This is the back half of a toy robot's chest, 100,000 a year, meeting the front half in the upright plane through the shoulder axis. Measured from that axis and the middle, it closes round two 12 mm shoulder hubs, each with a 16 mm collar ending 51.8 mm out that can be pulled outward with 70 N, and a stop lug 33 to 38 mm out reaching a radius of 10 mm; a 34 mm neck with a 31 mm groove 13.5 to 16.3 mm up and, below it, a 6 mm wide lug reaching 20.5 mm back; and, 40 mm down, a hip spigot 36.6 mm wide and 20 mm deep with a lip 1.7 mm above its seat. Arms and head may be twisted with 0.45 N m, and the head must stop at 20 degrees each way. A foam ring 2 mm thick lies at the bottom of the neck's groove; pressed to about 1.2 mm, it gives the head its friction. The front half has a 0.9 mm lip along the seam and four 4.6 mm screw bosses: two end 18 mm ahead of the seam, 20 mm either side of the middle and 26 mm down, and two end 6 mm ahead of it, 22.3 mm either side and 12.7 mm up.

Everything it holds is laid into the front half first, so this shell closes over it from behind and draws straight back from its mould. It is ABS with 1.7 mm walls.

- Each hub runs in two half bores of 12.2 mm: a rib 22 mm from the middle and the shoulder's end wall 52 mm out. The 30 mm between them steadies the arm, and the end wall holds the collar.
- The arm's lug meets a rib 2 mm thick at its nose. At about 8.5 mm radius the twist makes 53 N, so the rib stands between two gussets.
- Two ribs 9.8 mm either side of the middle stop the neck's lug at 20 degrees.
- A curved rib enters the neck's groove and keeps the head on.
- The floor slides under the spigot's lip, with 0.2 mm round the spigot and four gussets behind it.
- Four screw tubes reach past the seam to the front half's bosses, so short screws are enough.

The part in build123d (millimetres):

```python
"""Torso rear, about the shoulder axis. x points to the robot's back, z up; SHOULDER_Z, WAIST_Z, WAIST_SCREWS, NECK_LIP and NECK_Z give heights from the ground."""

import math
from functools import cache
from build123d import *

WALL, DRAFT, LEAN = 1.7, 0.6, 0.035  # shell wall; least draft in degrees; slope of sculpted shells at their seam
PLAY = 0.2
PILOT = 1.84
PILOT_L = 8
CLEAR = 2.6
BOSS_D, WELL_D, WELL_FLOOR = 4.6, 5.2, 2  # screw bosses, and the wells that reach them from behind
BOSS_L = 14
LIP_H, LIP_SKIN, LIP_PLAY = 0.9, 0.8, 0.1  # the stepped lip of each seam, and the skin that laps over it
PEG_HOLE = 2.3
CORNER_R, ROOT_R = 0.8, 0.4  # inside corners between walls, and at the roots of ribs
WAIST_Z, SPIGOT, SPIGOT_LIP = 93.5, (20, 18.3, 4, 3), 2  # the spigot that the torso closes round: reach, half width, corner, lean of its sides
WAIST_SCREWS = [(5, 101.5), (-5, 101.5)]
RIB_T = 1.2
LEVER = 9
ROD_HEAD = 5.6
ROD_Y = 12.6
ROD_T = 2
SHOULDER_Z = 133.5
FLOOR_Z = WAIST_Z - SHOULDER_Z
TORSO = [(-43, 25.5, 32.5, 27), (-33, 28, 38, 32), (-21, 33, 42, 37), (-7, 34, 41, 37), (6, 34, 34, 33), (15, 33, 25, 25), (20, 27, 17, 17),
    (20.6, 14, 8, 8)]
COLLAR, COLLAR_W, COLLAR_RISE = [(32.3, 30), (31.8, 16), (17.8, -19.5, 22)], 6.5, 2.2
LAPEL = [(15.5, -3), (14, 9.5), (20.5, 21), (21, 30), (28, 30), (27, 12)]
SHIELD = [(8.5, 8, 0.6), (12.5, -3.5, 0.6), (6, -10.5, 11)]
SHOULDER = [(18.8, 28), (18.8, 35.5, 0.8), (17.6, 36), (17.6, 44, 11), (12.3, 50), (12.3, 53.6, 1.4), (8, 54)]  # radius, y
TORSO_SCREWS = [(20, -26, 18), (-20, -26, 18), (22.3, 12.7, 6), (-22.3, 12.7, 6)]
TRIM_PEGS, SHIELD_PEGS = [(0, -24), (24.5, -14), (-24.5, -14)], [(5, 0), (-5, 0)]
EYELET_Z = -16
RECEIVER_D = 3
RECEIVER_X = 39.7
CHEST_X = 31.5
CHEST_HOLES = [(12, -1.5), (-12, -1.5)]
HUB_D = 12
HUB_FLANGE = (19, 21)
STOP_Y = (33, 38)
STOP_RIB = 1
STOP_R = 7
NECK_D = 34
NECK_GROOVE = 31
NECK_TURN = 20
NECK_LIP, LEDGE_LEAD, SHOULDER_CONE = 148.2, 0.8, 0.12  # the rib that presses its friction ring, and its lead-in; shoulders are a little conical
NECK_LUG = (20.5, 3)
NECK_Z = (145.4, 147, 149.8, 162, 166, 167.6)  # lower flange, groove, barrel, groove, upper flange
PLANES = {"X": Plane.YZ, "Y": Plane((0, 0, 0), (1, 0, 0), (0, -1, 0)), "Z": Plane.XY}
CUT, KEEP = Mode.SUBTRACT, Mode.INTERSECT


def station(axis, at):
    """The sketch plane across an axis; it shows (y, z), (x, z) or (x, y)."""
    return PLANES[axis].offset(-at if axis == "Y" else at)


def outline(corners, grow=0.0):
    """A closed outline through corners (u, v) or (u, v, radius), grown outward."""
    if sum(a[0] * b[1] - b[0] * a[1] for a, b in zip(corners, corners[1:] + corners[:1])) < 0:
        corners = corners[::-1]
    spots, bends = [Vector(c[0], c[1]) for c in corners], []
    for k, corner in enumerate(corners):
        come, go = (spots[k] - spots[k - 1]).normalized(), (spots[(k + 1) % len(spots)] - spots[k]).normalized()
        spot = spots[k] + Vector(come.Y + go.Y, -come.X - go.X) * (grow / (1 + come.dot(go)))
        turn = math.atan2(come.cross(go).Z, come.dot(go))
        if len(corner) < 3:
            bends.append([spot])
            continue
        radius = max(corner[2] + math.copysign(1, turn) * grow, 0.15)
        back = radius * math.tan(abs(turn) / 2)
        bends.append([spot - come * back, spot + (go - come).normalized() * radius * (1 / math.cos(turn / 2) - 1), spot + go * back])
    edges = []
    for bend, after in zip(bends, bends[1:] + bends[:1]):
        edges += [Edge.make_three_point_arc(*bend)] if len(bend) == 3 else []
        edges.append(Edge.make_line(bend[-1], after[0]))
    return Wire(edges)


def both(half):
    """An outline that is symmetric about its v axis."""
    return [*half, *((-c[0], *c[1:]) for c in half[::-1] if c[0])]


def oblong(u0, u1, v0, v1, *radius):
    return [(u0, v0, *radius), (u1, v0, *radius), (u1, v1, *radius), (u0, v1, *radius)]


def slope(length, draft=DRAFT):
    return abs(length) * math.tan(math.radians(draft))


def prism(axis, corners, start, end, draft=0.0, grow=0.0):
    """An outline extruded along an axis; with draft it narrows on its way."""
    first, last = station(axis, start) * outline(corners, grow), station(axis, end)
    if not draft:
        return Solid.extrude(Face(first), last.origin - station(axis, start).origin)
    return Solid.make_loft([first, last * outline(corners, grow - slope(end - start, draft))], ruled=True)


def pin(axis, at, d, start, end, draft=0.0):
    """A round pin, boss or hole of diameter d at its start."""
    a, b = (station(axis, s).from_local_coords(at) for s in (start, end))
    plane = Plane(a, x_dir=(0, 0, -1) if axis == "X" else (-1, 0, 0), z_dir=b - a)
    return Solid.make_cone(d / 2, d / 2 - slope(end - start, draft), abs(end - start), plane) if draft else Solid.make_cylinder(d / 2,
        abs(end - start), plane)


def turned(axis, profile):
    """A profile of (radius, place along the axis) revolved about Y or Z."""
    section = Face(outline([(-c[0], *c[1:]) for c in profile]))
    return Solid.revolve(section, 360, Axis.Y) if axis == "Y" else Solid.revolve(PLANES["Y"] * section, 360, Axis.Z)


def box(x0, x1, y0, y1, z0, z1):
    return Solid.make_box(abs(x1 - x0), abs(y1 - y0), abs(z1 - z0), Plane((min(x0, x1), min(y0, y1), min(z0, z1))))


def whole(first, *more):
    return first.fuse(*more)


def creases(shape, inward=True):
    """The edges at which two faces meet in a sharp inside corner, or else in a sharp outside one."""
    sides = {}
    for face in shape.faces():
        for edge in face.edges():
            sides.setdefault(edge, []).append((face.normal_at(edge @ 0.5), edge % 0.5))
    turns = {edge: a[0].cross(b[0]).dot(a[1]) for edge, (a, *others) in sides.items() for b in others}
    return ShapeList(edge for edge, turn in turns.items() if (-turn if inward else turn) > 0.5)


def rounded(solid, radius, where=lambda edge: True):
    """A solid with its sharp outside edges rounded. Cut from a piece, it leaves round inside corners."""
    return solid.fillet(radius, creases(solid, inward=False).filter_by(where)) if radius else solid


def seam_band(room, outer, inner, plane=Plane.YZ):
    """The strip of a seam that lies between two depths under the skin; room gives the bodies of a shell, grown."""
    sheet = Face.make_rect(600, 600, plane)
    outside, within = ([face for body in room(-depth) for face in (body & sheet).faces()] for depth in (outer, inner))
    return (Sketch() + outside - within).faces()


def rebate(room, grow=0.0, plane=Plane.YZ, height=LIP_H):
    """The step in a rear shell that takes the lip of the front one."""
    return [Solid.extrude(face, plane.z_dir * (height + LIP_PLAY + grow + 1)).translate(-plane.z_dir)
        for face in seam_band(room, LIP_SKIN - grow, WALL + 0.3 + LIP_PLAY + grow, plane)]


def lipped(side, room, plane=Plane.YZ, height=LIP_H):
    """The side of the seam on which a shell is modelled, with its lip or its step. Rear shells are turned round when they are placed."""
    half = plane * box(-200, 200, -200, 200, 0, 150)
    if side < 0:
        return half.cut(*rebate(room, plane=plane, height=height))
    return half.fuse(*(Solid.extrude(face, plane.z_dir * -height) for face in seam_band(room, LIP_SKIN + LIP_PLAY, WALL + 0.3, plane)))


def layer(z0, z1):
    """A level slab with draft on both faces."""
    return prism("Y", [(-10, z0 - slope(10)), (60, z0 + slope(60)), (60, z1 - slope(60)), (-10, z1 + slope(10))], -100, 100)


def blended(rows):
    """Rows with their corners rounded off."""
    out = [rows[0]]
    for k, (a, b) in enumerate(zip(rows, rows[1:])):
        out.append(tuple((p + q) / 2 for p, q in zip(a, b)))
        out.append(tuple((p + 6 * q + r) / 8 for p, q, r in zip(a, b, rows[k + 2])) if k + 2 < len(rows) else b)
    return out


def swell(rows, along, across, grow=0.0, lean=LEAN):
    """A sculpted body that swells toward +x. Rows: place, lowest and highest edge, root, reach, fullness below and above, shift of the peak."""
    along, across, out, grid = Vector(along), Vector(across), Vector(1, 0, 0), []
    for place, low, high, root, reach, below, above, shift in blended(rows):
        line = []
        for k in range(15):
            c, s = math.cos(k * math.pi / 14), math.sin(k * math.pi / 14)
            full = (above + below) / 2 + (above - below) / 2 * math.sin(c * math.pi / 2)
            f = (abs(c) ** full + abs(s) ** full) ** (-1 / full)
            rise = (reach - root) * s * f
            line.append(along * place + across * ((high + low) / 2 + ((high - low) / 2 - lean * rise) * c * f + shift * s ** 4) + out * (root + rise))
        grid.append([line[0] + (across * lean - out) * (line[0] - line[1]).length, *line,
            line[-1] - (across * lean + out) * (line[-1] - line[-2]).length])

    def way(points, k):
        a, b = points[k] - points[max(k - 1, 0)], points[min(k + 1, len(points) - 1)] - points[k]
        return a * (b.length / a.length) + b * (a.length / b.length) if a.length and b.length else a + b

    sections = []
    for i, line in enumerate(grid):
        points = [p - way([g[j] for g in grid], i).cross(way(line, j)).normalized() * grow * along.cross(across).X for j, p in enumerate(line)]
        if i in (0, len(grid) - 1):
            level = sum(p.dot(along) for p in points) / len(points)
            points = [p + along * (level - p.dot(along)) for p in points]
        sections.append(Wire([Edge.make_spline(points, parameters=list(range(len(points)))), Edge.make_line(points[-1], points[0])]))
    return Solid.make_loft(sections)


def inside(middle, features):
    """Bosses and ribs, ended in the middle of the wall that carries them."""
    limit = whole(middle, box(-60, 1, -120, 120, -120, 120))
    return [feature & limit for feature in features]


def screw_posts(side, places):
    """Bosses in a front shell; in a rear shell, the tubes that reach out to them."""
    return [pin("X", (y, z), BOSS_D, meet, 90, -DRAFT) if side > 0 else pin("X", (y, z), WELL_D + 2.4, -meet - 1, 90, -DRAFT) for y, z, meet in places]


def pilot(axis, at, mouth, way, depth=PILOT_L):
    """The hole in which a screw forms its thread."""
    return pin(axis, at, PILOT, mouth, mouth + way * depth, DRAFT)


def screw_holes(side, places, depth=BOSS_L):
    if side > 0:
        return [pilot("X", (y, z), meet, 1, depth) for y, z, meet in places]
    return [whole(pin("X", (y, z), BOSS_D + 0.25, -meet - 2, -meet), pin("X", (y, z), CLEAR, -meet - 1, 5),
        pin("X", (y, z), WELL_D, WELL_FLOOR - meet, 90, -DRAFT)) for y, z, meet in places]


def hip_section(reach, half, corner, lean=1):
    narrow = half - slope(reach - corner, lean)
    return [(-9, -half - slope(9, lean)), (reach - corner, -narrow), (reach, corner - narrow), (reach, narrow - corner), (reach - corner, narrow),
        (-9, half + slope(9, lean))]


@cache
def torso_body(side, grow=0.0):
    full = 2.7 if side > 0 else 3
    return swell([(z, -w, w, 0, ahead if side > 0 else behind, full, full, 0) for z, w, ahead, behind in TORSO], (0, 0, 1), (0, 1, 0), grow)


def shoulder_boss(grow=0.0):
    profile = [(0, 24), (SHOULDER[0][0], 24), *SHOULDER[1:], (0, SHOULDER[-1][1] + 0.2)] if not grow else [(0, 20), (17.6 + grow, 20),
        (17.6 + grow, 43.2, 11 + grow), (12.3 + grow, 49.3), (12.3 + grow, 53.7 + grow), (0, 54 + grow)]
    boss = turned("Y", profile)
    return [boss, boss.mirror(Plane.XZ)]


def torso_room(grow):
    return [torso_body(1, grow) & layer(FLOOR_Z - grow, 40), *shoulder_boss(grow)]


def torso_notches(grow=0.0):
    """Openings for the hip's spigot, the hubs and the neck."""
    r, groove, step = NECK_D / 2 + PLAY + grow, NECK_GROOVE / 2 + PLAY / 2 + grow, NECK_Z[2] - 0.1 - SHOULDER_Z - grow
    lip = NECK_LIP - SHOULDER_Z
    return [prism("Z", hip_section(*SPIGOT), FLOOR_Z - 5, FLOOR_Z + 3, grow=PLAY + grow), pin("Y", (0, 0), HUB_D + PLAY + 2 * grow, -60, 60),
            turned("Z", [(0, 10), (groove + LEDGE_LEAD, 10), (groove + LEDGE_LEAD, lip), (groove, lip + LEDGE_LEAD), (groove, step),
                (r, step + SHOULDER_CONE), (r, 28), (0, 28)])]


def collar(grow=0.0):
    """The outer edge of the collar, drawn along x."""
    return prism("X", both(COLLAR), -9, 50, 1, 0.5 + grow)


def arm_stops():
    """In each shoulder, a rib between two gussets: a block with a rounded pocket above and below."""
    y0, y1 = STOP_Y[0] - 0.6, STOP_Y[1] + 0.6
    block = (prism("Y", [(STOP_R, -STOP_RIB - 0.6), (16, -8), (18, 0), (16, 8), (STOP_R, STOP_RIB + 0.6)], 20, 50) & shoulder_boss(-WALL / 2)[0]
        & prism("X", oblong(y0 - 1.4, y1 + 1.4, -9, 9), 6, 19, -DRAFT))
    pocket = rounded(prism("X", oblong(y0, y1, STOP_RIB - 0.02, 12), STOP_R - 2, 19, DRAFT) & pin("Y", (0, 0), 2 * (SHOULDER[2][0] - WALL - 0.05), 20, 50), ROOT_R)
    stop = block.cut(pocket, pocket.mirror(Plane.XY))
    return [stop, stop.mirror(Plane.XZ)]


def neck_ledge(side):
    """The rib in the neck's groove. It thins toward the seam, and so rides up on the friction ring."""
    low, high, wide = NECK_LIP - SHOULDER_Z, NECK_Z[2] - SHOULDER_Z - 0.1 + SHOULDER_CONE / 2, 18.8 if side > 0 else 21  # behind, it joins the screw tubes
    return prism("Y", [(0, low + LEDGE_LEAD), (2.5, low), (40, low - slope(37.5)), (40, high + slope(40)), (0, high)], -30, 30) & prism("X",
        oblong(-wide, wide, 0, 30), 0, 50, -DRAFT)


def rod_guides():
    """Beside each rod's head a rib with a sloping nose, and ahead of it a web that backs it while the rocker is pushed on."""
    y0, y1 = ROD_Y - 1.5, ROD_Y - 0.35
    beside = prism("X", oblong(y0, y1, -4.5, 4.5), 6, 50, -DRAFT) - prism("Z", [(5.9, y0 + 0.5), (8, y1 + 0.1), (5.9, y1 + 0.1)], -5, 5)
    ahead = prism("X", oblong(y1 - 0.5, ROD_Y + ROD_T, -RIB_T / 2, RIB_T / 2), LEVER + ROD_HEAD / 2 + 0.3, 50, -DRAFT)
    return [part for rib in (beside, ahead) for part in (rib, rib.mirror(Plane.XZ))]


side = -1

posts = [((-u, EYELET_Z + v), CHEST_X, 7.2) for u, v in CHEST_HOLES] + [((y, z - SHOULDER_Z), SPIGOT[0], BOSS_L + 2) for y, z in WAIST_SCREWS]
band = collar() - prism("X", both(COLLAR), -10, 51, -1, -COLLAR_W - 0.6) - box(-10, 51, -24.5, 24.5, 24, 40)
with BuildPart() as shell:
    add(torso_body(side))
    add(band & torso_body(side, COLLAR_RISE))
    add([prism("X", [(s * y, z) for y, z in LAPEL], -9, 50, 1, 0.5) & torso_body(side, 1.1) for s in (1, -1)])
    if side > 0:
        add((prism("X", both(SHIELD), 25, 50, grow=2.4) - prism("X", both(SHIELD), 24, 51, grow=0.2)) & torso_body(side, 1.7))
    add(shoulder_boss())
    add(layer(FLOOR_Z, 40), mode=KEEP)
    add(rounded(torso_body(side, -WALL) & layer(FLOOR_Z + WALL, 40), CORNER_R, lambda edge: edge.center().Z < FLOOR_Z + 2 * WALL and edge.center().X > 0),
        mode=CUT)
    add(shoulder_boss(-WALL), mode=CUT)
    ribs = [neck_ledge(side),
        *(prism("X", oblong(s * (HUB_FLANGE[1] + 0.3), s * (HUB_FLANGE[1] + 1.5), -9, 8 if side > 0 else 11.5), 0, 50, -DRAFT) for s in (1, -1))]
    # gussets on the floor
    ribs += [prism("X", oblong(y - RIB_T / 2, y + RIB_T / 2, FLOOR_Z + 1, FLOOR_Z + 7), SPIGOT[0] + SPIGOT_LIP + 0.6, 50, -DRAFT)
        for y in (-12, -5, 5, 12)]
    if side < 0:  # the neck's lug stops against these
        stop = NECK_LUG[0] * math.sin(math.radians(NECK_TURN)) + NECK_LUG[1] * math.cos(math.radians(NECK_TURN))
        ribs += [prism("X", oblong(s * (stop - 0.03), s * (stop + 2.6), NECK_Z[0] - SHOULDER_Z - 0.5, NECK_LIP - SHOULDER_Z + 0.5),
            16.6, 40, -DRAFT) for s in (1, -1)]
    else:  # posts for the chest board, and for the screws at the waist
        ribs += [*rod_guides(), *(pin("X", at, BOSS_D, x, 50, -DRAFT) for at, x, _ in posts)]
    add([rib & torso_body(side, -WALL / 2) for rib in ribs])
    if side < 0:
        fillet(creases(shell.part).filter_by(lambda edge: abs(edge.center().Y) < 14 and edge.center().X > SPIGOT[0] and edge.center().Z < FLOOR_Z + 8), ROOT_R)
        add(arm_stops())
    add(lipped(side, torso_room), mode=KEEP)
    add(inside(torso_body(side, -WALL / 2), screw_posts(side, TORSO_SCREWS)))
    add(torso_notches(), mode=CUT)
    add(screw_holes(side, TORSO_SCREWS), mode=CUT)
    if side > 0:
        add([*(pin("X", at, PEG_HOLE, 24, 50) for at in TRIM_PEGS + SHIELD_PEGS), *(pilot("X", at, x, 1, depth) for at, x, depth in posts)], mode=CUT)
        add([pin("X", (0, EYELET_Z), RECEIVER_D + PLAY, 30, 50), pin("X", (0, EYELET_Z), RECEIVER_D + 1.1, RECEIVER_X + 1.05, 38, -15)], mode=CUT)

result = shell.part
```
